Last step before a servo's output wheel. It turns on a fixed 1.5 mm steel pin, above another gear whose top face is zero height here.

On one side, 10.8 mm away, is the output wheel: 27 teeth, module 0.6, 25°, shift −0.25, from 0.3 to 5.3 mm. Its shaft continues upward, 6.7 mm thick, to a bearing whose underside is at 9.3.

On the opposite side, 9 mm away, is the driving pinion: 10 teeth, module 0.4, 25°, shift +0.25, from 5.3 to 8.9. Below 5.3 it has a hub of 4.6 mm radius, and its wheel, 7.55 mm in radius, passes under us at −0.2.

A case boss, 3.6 mm wide, holds the pin's upper end and comes down to 8.0.

Ratios: 3.5 in, 3 out. A jam puts 0.135 N m through it; normal speed is about 190 rpm. Greased, up to 60 °C; 200,000 a year.

The mates put the wheel on top and the pinion below. Acetal, injection moulded, has both rows of teeth and the bore's pin in one mould half, so they run true to each other.

The 9-tooth pinion meshes over 5 mm of face. In a jam, with all the force on one tip, its narrowest section sees 6 × 39.5 × 1.16 / (5 × 1.04²) = 51 MPa. Acetal yields at about 65 MPa cold but 45 MPa at 60 °C, so a long hot jam can hurt it.

The 35-tooth wheel is 3 mm thick and starts 0.6 mm above the output wheel and the driver's hub. Its tips clear the output shaft by about 0.17 mm.

The case boss comes lower than the wheel's top, so the wheel is dished 1 mm deep and 10.4 mm wide, leaving 0.2 mm of float in all between the boss and the gear below. A collar 2.6 mm across and 0.2 mm high makes the lower thrust face small and lifts the pinion further off the wheel below.

The model, in build123d:

```python
"""Third gear. Here z = 0 is the collar's foot; at mid-float it stands 0.1 mm above the top face of the gear below, the brief's zero."""

from collections import namedtuple
from math import acos, cos, pi, radians, sin, tan
from build123d import *

DRAFT = 1
LEAD_IN = 0.3
ROOT_R = 0.4
Mesh = namedtuple("Mesh", "module pinion wheel shift pressure addendum backlash pinion_clearance wheel_clearance")
MESH_3 = Mesh(0.4, 10, 35, 0.25, 25, 0.95, 0.1, 0.35, 0.3)
MESH_4 = Mesh(0.6, 9, 27, 0.25, 25, 0.95, 0.12, 0.3, 0.25)
PINION_THINNING = 0.03  # each pinion's part of the backlash; the wheel, whose tips are broader, takes the rest
END_FLOAT = 0.1
GEAR_1_Z = 22.5
GEAR_1_H = 3.3
GEAR_3_Z, GEAR_3_COLLAR, GEAR_3_FACE, GEAR_TOP = GEAR_1_Z + GEAR_1_H + END_FLOAT, 0.2, 3, 34.7
GEAR_3_H, GEAR_3_DISH_D, GEAR_3_DISH = GEAR_TOP - GEAR_3_Z, 10.4, 1
GEAR_BORE = 1.53
THRUST_D = 2.6
PIN_LEAD_IN = 0.15


def level(z):
    return Plane.XY.offset(z)


def polar(r, angle):
    return r * cos(angle), r * sin(angle)


def drafted(outline, to, draft=DRAFT):
    """A level outline drawn up or down to height `to`, narrowing by its draft."""
    solids = []
    for face in outline.faces():
        z = face.center().Z
        solid = Solid.extrude_taper(face if face.normal_at().Z > 0 else -face, (0, 0, abs(to - z)), draft)
        solids.append(solid if to > z else solid.mirror(level(z)))
    return Part(solids)


def gear_outline(z, mesh, teeth, shift, thinning, clearance, turn):
    """Involute teeth with round roots, thinned for backlash; `turn` is the first tooth's place, in pitches from +x."""
    module, pressure, pitch = mesh.module, radians(mesh.pressure), 2 * pi / teeth
    pitch_r = module * teeth / 2
    base_r, tip_r, root_r = pitch_r * cos(pressure), pitch_r + module * (mesh.addendum + shift), pitch_r - module * (mesh.addendum + clearance - shift)
    foot_r = max(base_r, root_r + module / 4)
    base_half = (pi / 2 + 2 * shift * tan(pressure) - thinning / module) / teeth + tan(pressure) - pressure
    radii = [foot_r + (tip_r - foot_r) * share for share in (0, 0.15, 0.4, 0.7, 1)]
    flank = [(r, base_half - tan(acos(base_r / r)) + acos(base_r / r)) for r in radii]
    with BuildSketch(level(z)) as outline:
        with BuildLine():
            for k in range(teeth):
                middle = (k + turn) * pitch
                rising = [polar(r, middle - half) for r, half in flank]
                falling = [polar(r, middle + half) for r, half in flank[::-1]]
                Spline(rising)
                ThreePointArc(rising[-1], polar(tip_r, middle), falling[0])
                Spline(falling)
                ThreePointArc(falling[-1], polar(root_r, middle + pitch / 2), polar(foot_r, middle + pitch - flank[0][1]))
        make_face()
    return outline.sketch


def pinion_outline(z, mesh, turn):
    return gear_outline(z, mesh, mesh.pinion, mesh.shift, PINION_THINNING, mesh.pinion_clearance, turn)


def wheel_outline(z, mesh, turn):
    return gear_outline(z, mesh, mesh.wheel, -mesh.shift, mesh.backlash - PINION_THINNING, mesh.wheel_clearance, turn)


def ring_edge(part, z, d):
    """The circular edge at height z whose diameter is nearest to d."""
    rings = part.edges().filter_by(GeomType.CIRCLE).filter_by_position(Axis.Z, z - 0.01, z + 0.01).filter_by(lambda edge: edge.is_closed)
    return min(rings, key=lambda edge: abs(2 * edge.radius - d))


def discs(z, d, places=((0, 0),)):
    with BuildSketch(level(z)) as outline:
        with Locations(*places):
            Circle(d / 2)
    return outline.sketch


def lead_in(d, at, into, size=LEAD_IN):
    """The cone that chamfers the mouth of a bore, which runs up (1) or down (-1) from there."""
    return Solid.make_cone(d / 2 + size, d / 2 - size, 2 * size, Plane(origin=at, z_dir=(0, 0, into)))


def seat(d, mouth, floor, x=0, y=0, size=LEAD_IN):
    """A plain bore with a lead-in at its mouth."""
    with BuildPart() as bore:
        extrude(discs(mouth, d, [(x, y)]), floor - mouth)
        add(lead_in(d, (x, y, mouth), 1 if floor > mouth else -1, size))
    return bore.part


under = GEAR_3_H - GEAR_3_FACE
with BuildPart() as gear:
    extrude(discs(0, THRUST_D), GEAR_3_COLLAR)  # thrust collar
    extrude(pinion_outline(GEAR_3_COLLAR, MESH_4, 0), under - GEAR_3_COLLAR)
    extrude(wheel_outline(under, MESH_3, 0), GEAR_3_FACE)
    add(drafted(discs(GEAR_3_H, GEAR_3_DISH_D), GEAR_3_H - GEAR_3_DISH), mode=Mode.SUBTRACT)
    fillet(ring_edge(gear, GEAR_3_H - GEAR_3_DISH, GEAR_3_DISH_D), ROOT_R)
    add(seat(GEAR_BORE, 0, GEAR_3_H, size=PIN_LEAD_IN), mode=Mode.SUBTRACT)

result = gear.part
```
